We need a cover for the service opening in a spraying drone's top deck. The opening is round, 200 mm across, and the electronics lie below it. Take its centre on the deck's upper face as datum.

A foam ring, 202 mm inside, 212 mm outside and 3 mm thick, is glued to the deck round the opening. It seals when squeezed to 2 mm. Four M3 screws pass at (±76, ±80) mm and go on through the deck into blind-tapped posts under it. On each screw, a spacer 7 mm across and 2 mm high stands on the deck under the cover, and another stands on top of it and carries the battery tray. The tray is 240 mm across. It brings 5.4 kg of packs, so 160 N at a 3 g landing.

Spray and wash water run over the cover every day. 300 a year.

The lower spacers set the squeeze at the screws. Between them the cover itself holds the foam down, so it has to be stiff as well as flat, tight and wide enough. The disc is therefore 2 mm anodised aluminium 6061-T6, as phenolic laminate of that thickness is not stiff enough.

Soft closed-cell foam squeezed by a third pushes back with about 0.03 MPa, or 100 N round the ring. Midway between four screws at a radius of 110 mm, a disc lifts by about 0.011 × force × radius² / plate stiffness. Laminate (7 GPa, 5,100 N mm) would lift by 2.6 mm, and the whole squeeze is only 1 mm, so most of it would be lost there and water could get in. Aluminium (69 GPa, 50,500 N mm) lifts by 0.26 mm. It is drilled and routed from sheet too, and adds about 110 g.

The battery load passes straight through the spacers, about 40 N at each, and doesn't bend the disc.

The screws stand 110.3 mm from the centre and the foam ends at 106 mm. No hole therefore pierces the sealed area. Water that follows a screw stays outside the foam, but it can run on through the deck's own hole to the post, whose bare end doesn't seal. A smear of silicone between post and deck must shut that way. The disc is 232 mm across: this covers the 7 mm spacers fully, leaves 4 mm of sheet outside each 3.4 mm hole, and stays within the tray above.

There is no other hole, lip or handle. The tray has to come off first anyway, and the same four screws release both.

The model, in CadQuery:

```python
"""Hatch. Shuts the deck's opening on its gasket; its four screws stand outside the seal.

z = 0 is the cover's underside, 2 mm above the deck's upper face.
"""

import cadquery as cq

CLEAR = {3: 3.4, 4: 4.5, 5: 5.5}
SIDES = (1, -1)
HATCH_D = 232
HATCH_T = 2  # anodised aluminium 6061-T6: laminate would let the foam lift it between the screws
HATCH_POSTS = [(a * 76, b * 80) for a in SIDES for b in SIDES]

result = (
    cq.Workplane("XY")
    .circle(HATCH_D / 2)
    .pushPoints(HATCH_POSTS)
    .circle(CLEAR[3] / 2)
    .extrude(HATCH_T)
)
```
